Along each side of a 21 m milling table there is a gap to the machine's cast bed, where chips fall. Design the lining that collects them and carries the walkway grating.

At floor level, our datum, the gap is 511 mm wide; it widens upward, to 517 mm at the gratings' underside. The gratings are 504 mm wide, 2,998 mm long and 30 mm thick, and weigh 46 kg. Their tops must be flush with the table, 110 mm above the floor. People walk on them: allow 1.5 kN on one spot. The floor is concrete and can be grouted. Aluminium chips and carbon dust are shovelled or sucked out, so the inside should be smooth.

We need 28 a year.

This is a long open channel that rests on the floor, so bent sheet is enough: 3 mm S355MC, laser-cut, folded four times and powder-coated. A casting or a welded tray would add cost and give nothing back.

It is 504 mm wide outside, which leaves 7 mm in the gap for setting it straight before grouting. The sides are 80 mm high, because 110 minus the grating's 30 mm leaves exactly that. The grating then rests on ledges along both top edges.

A 1.5 kN foot load spread over 100 mm of one 3 mm edge gives 5 MPa, so bare edges would be strong enough, but they would be too narrow. The 504 mm grating has up to 13 mm of side play in the 517 mm gap. Once it slid more than 3 mm, one side would leave its edge and drop into the trough, with whoever stands on it. So both top edges are folded inward, to ledges 25 mm wide from the outside, with their tops at 80 mm. Slid the full 13 mm, the grating then keeps 12 mm of ledge. At worst the foot load then hangs on the ledge's inner edge, 22 mm from the side: 1,500 N x 22 mm on 100 mm of ledge gives 220 MPa. DC01 is good for only 140 MPa, so the sheet is S355MC, which is good for 355 MPa and folds to the same radius. The ledges will hold a few chips, which are brushed off when a grating is lifted. The bends have an inside radius of 3 mm.

The length is 2,998 mm, one per grating, so each joint falls beneath a grating joint and one length can be lifted by itself before it is grouted.

The model, in CadQuery:

```python
"""Chip trough."""

import cadquery as cq

MODULE = 1500
SEAM = 2
DOUBLE = 2 * MODULE
TABLE_TOP = 110
TROUGH_WIDE = 504
GRATING_HIGH = 30
SKIN = 3  # S355MC; DC01 would yield under a foot on a ledge's inner edge
LEDGE = 25  # from the outside; the grating can slide 13


def channel(long, wide, high, t, ledge):
    """A channel whose top edges are folded inward to ledges, bent at an inside radius of one thickness."""
    middle = (True, True, False)
    inside = (
        cq.Workplane("XY", origin=(0, 0, t))
        .box(long, wide - 2 * t, high - 2 * t, centered=middle)
        .edges("|X")
        .fillet(t)
    )
    opening = cq.Workplane("XY", origin=(0, 0, high / 2)).box(long, wide - 2 * ledge, high / 2, centered=middle)
    return (
        cq.Workplane("XY")
        .box(long, wide, high, centered=middle)
        .edges("|X")
        .fillet(2 * t)
        .cut(inside)
        .cut(opening)
    )


trough = channel(DOUBLE - SEAM, TROUGH_WIDE, TABLE_TOP - GRATING_HIGH, SKIN, LEDGE)

result = trough
```
